Where a black 4 mm hose leaves a toy robot's waist, a collar should finish the hole and pass a child's tug into the body. X runs outward along the hose, in mm.

- The body's wall is 1.3 mm thick here. It curves from front to back, and round the hole all of it lies between X −2.1 and 0.2. Its 7.2 mm hole is split across the middle by the body's seam.
- Inside, a sleeve 7 mm across is crimped on the hose, with its face at X −3.7.
- The tug is 50 N outward.
- The collar goes on the hose before the sleeve and plug do.
- It should look like a metal fitting.
- 120,000 are needed a year.

Because the hole is split, the collar can be one solid ring with a shoulder on each side of the wall; the body's halves close round its 7 mm neck. It is moulded in ABS, parted along its axis, with a sliding core for the bore. Silver paint gives the metal look.

The sleeve pulls against the collar's foot at X −3.6, and the 9.2 mm inner flange pulls against the wall. Outside the 7.2 mm hole that flange covers π/4 × (9.2² − 7.2²) = 26 mm². The wall curves, so the flange touches it only in front and behind. On a quarter of that area 50 N makes about 8 MPa, still far below the 40 MPa or so at which ABS yields.

The outer bead, 11 mm across, covers the hole's edge. The bore is 4.2 mm, so the hose threads through easily, and narrows to 3.6 mm over the last 0.8 mm to grip it lightly and stop it rattling.

CAD program (FreeCAD, mm):

```python
"""Hose collar. It is threaded on the hose before the stop and the plug are crimped on. The stop pulls against its foot, and its flange against the torso."""

import FreeCAD as App
import Part
from FreeCAD import Vector

HOSE_D = 4
HOSE_PINCH = 0.4
HOSE_STOP, COLLAR_FOOT = (7, 4), -3.6  # the sleeve that is crimped on each end of a hose, and the face that it pulls against

lip = (HOSE_D - HOSE_PINCH) / 2

# the smooth run of the flange, as (along, radius) points
flange = [Vector(a, r, 0) for a, r in [(2.8, 3.9), (1.9, 5), (0.4, 5.5)]]
curve = Part.BSplineCurve()
curve.interpolate(flange)

# the straight runs, from the flange round the foot and the bore and back
points = [
    (0.2, 3.5),
    (-2.1, 3.5),
    (-2.3, 4.6),
    (-3.4, 4.6),
    (COLLAR_FOOT, HOSE_STOP[0] / 2),
    (COLLAR_FOOT, lip),
    (-2.8, lip),
    (-1.8, HOSE_D / 2 + 0.1),
    (4, HOSE_D / 2 + 0.1),
    (3.9, 3.1),
    (2.9, 3.2),
]
lines = Part.makePolygon([flange[-1]] + [Vector(a, r, 0) for a, r in points] + [flange[0]])

profile = Part.Face(Part.Wire([curve.toShape()] + lines.Edges))
result = profile.revolve(Vector(0, 0, 0), Vector(1, 0, 0), 360)
Part.show(result)
```
